Closing the underside of a cooling-water room in a clear polycarbonate tank is this part's first job: the opening is 355.6 x 49.7 mm at the tank's underside with 3 mm corners, its sides lean in by 0.6 degrees on the way up, and a ledge 0.8 mm wide lies 7 mm up inside it. The room holds 0.5 bar and must never leak, and the part's underside may not stand below the tank's where the tank rests on its turntable. It also has to locate the tank on the turntable, which has two 10.3 mm holes 108 mm apart on the long centre line, through a 3 mm plate with 7.5 mm of free depth below; the tank lifts off by hand and then stands on feet 9.5 mm high. The yearly need is 2,000.

A permanent seal with no screws suggests a solvent bond, so the floor is moulded in the tank's own polycarbonate. It is 355.5 x 49.65 mm, which leaves a thin, even gap for the bond.

The rim uses 6.4 mm of the 7 mm of height as a lap; the other 0.6 mm is left free below it, for the plate's bow. Water pushes with 0.05 MPa x 355.5 x 49.65 = 880 N, spread over about 5,150 mm² of lap: 0.17 MPa in shear.

Between the rims the plate is 3 mm thick and spans about 45 mm. Taken as simply supported, it sees 0.75 x 0.05 x 45² / 3² = 8.4 MPa. Dishing the top keeps the section thin enough to mould without sinks.

An underside flush with the tank's would be flush only while the room is without pressure: at 0.5 bar the plate, again taken as simply supported, bows down by up to 0.142 x 0.05 x 45⁴ / (2,350 x 3³) = 0.46 mm, and the tank could rock on its turntable. The underside therefore lies 0.6 mm above the tank's, which leaves 0.14 mm at full pressure. The bottom of the dish is raised with it, so the plate keeps its 3 mm.

Two pegs, 10 mm at the root and tapering to 9.4 mm, drop easily into the turntable's holes. They are 5 mm long and reach 4.4 mm below the tank: through the 3 mm plate, yet 5.1 mm clear of the bench when the tank stands on its feet. They are hollow for an even wall.

The model, in OpenSCAD:

```openscad
// Cooling floor. Closes the cooling room with a solvent-bonded lap; its two pegs key the tank to the turntable.

$fn = 96;

LEAN = 0.6;
WALL = 3;
THIN = 2.5;
RIB = 1.8;
BOND = 0.05;
SIDES = [1, -1];
KEY_X = 54;
KEY_D = 10;
KEY_L = 5;
TANK_X = 180;
FACE_W = 27;
REST_H = 7;
REBATE = 0.8;
REBATE_H = 7;

CORNER = 3;
POCKET_CORNER = 1.5;
BLEND = 1;
RISE = 0.6;  // from the tank's underside up to the floor's: room for the plate to bow under pressure
eps = 0.01;

function slope(angle) = tan(angle);

// Half width over the cooling room's outer walls, at height h above the tank's underside.
function face_w(h) = FACE_W - (h - REST_H) * slope(LEAN);

// Half length and half width of the cooling room.
function room(h) = [TANK_X - WALL - h * slope(LEAN), face_w(h) - WALL];

x = room(0)[0] + REBATE - BOND;
w = room(0)[1] + REBATE - BOND;

// A block spanned by one round corner post, set at all four corners.
module block(half_x, half_y, radius) {
    hull()
        for (i = SIDES, j = SIDES)
            translate([i * (half_x - radius), j * (half_y - radius), 0])
                children();
}

// A corner of the pocket: leaning wall, blended into the level bottom.
module pocket_post() {
    blend_r = POCKET_CORNER - (REBATE_H - WALL - BLEND) * slope(LEAN) - BLEND / cos(LEAN);
    steps = 24;
    rotate_extrude()
        polygon(concat(
            [[0, WALL]],
            [for (i = [0 : steps])
                let (a = -90 + i * (90 - LEAN) / steps)
                [blend_r + BLEND * cos(a), WALL + BLEND + BLEND * sin(a)]],
            [[POCKET_CORNER + eps * slope(LEAN), REBATE_H + eps],
             [0, REBATE_H + eps]]
        ));
}

// A hollow peg, rooted in the floor.
module key() {
    rotate_extrude()
        polygon([
            [KEY_D / 2 - RIB, -KEY_L],
            [KEY_D / 2 - 0.3, -KEY_L],
            [KEY_D / 2, 0],
            [KEY_D / 2, eps],
            [KEY_D / 2 - RIB - 0.1, eps],
            [KEY_D / 2 - RIB - 0.1, 0]
        ]);
}

union() {
    difference() {
        block(x, w, CORNER)
            translate([0, 0, RISE])
                cylinder(r1 = CORNER - RISE * slope(LEAN), r2 = CORNER - REBATE_H * slope(LEAN), h = REBATE_H - RISE);
        block(x - THIN, w - THIN, POCKET_CORNER)
            translate([0, 0, RISE])
                pocket_post();
    }
    for (i = SIDES)
        translate([i * KEY_X, 0, RISE])
            key();
}
```
